Loose pins and orbiting discs inside a reducer's housing must not wander into the main bearings. One part at each end keeps them in; 4,000 are needed a year.

1. Housing: a recess 245 mm across and 3 mm deep. A bearing's outer ring seats on the shoulder at its mouth and must not rest on this part.
2. Pins: 10 mm, on a 229 mm circle. Their ends touch the part.
3. Discs: 223 mm over the lobes, 214.5 mm at the valleys, moving 2.2 mm off centre. Their faces may rub on the part.
4. A turning carrier, 195 mm across, starts level with the recess's mouth.
5. The housing is turned over during assembly before anything else holds the part.
6. Axial forces are small.

A thin flat ring is enough. It is cut by laser from hard spring-steel strip, so it resists rubbing without a later quench that could warp it. Both faces are ground.

The thickness is 2.9 mm in a 3 mm recess, so the bearing seats on the housing's shoulder with 0.1 mm to spare.

The inside is 204 mm. A disc's valley comes as near to the axis as 107.3 − 2.2 = 105.1 mm, so the ring still overlaps it by 3.1 mm. It covers the pins fully and clears the carrier by 4.5 mm.

The outside is 245.06 mm, a light press fit that holds the ring while the housing is turned over. A laser holds only about 0.1 mm, which is more than the whole 0.06 mm of press, so the outside is cut 0.5 mm over size and then ground to its diameter, many rings in a stack.

The model, in FreeCAD:

```python
"""Pin ring."""

import FreeCAD as App
import Part
from FreeCAD import Vector

RECESS_D = 245  # takes a pin ring
PIN_RING_OD = RECESS_D + 0.06  # a light press, which keeps the ring in the case while that is turned over
PIN_RING_ID = 204
PIN_RING_T = 2.9

ring = Part.makeCylinder(PIN_RING_OD / 2, PIN_RING_T).cut(Part.makeCylinder(PIN_RING_ID / 2, PIN_RING_T))

result = ring
Part.show(result)
```
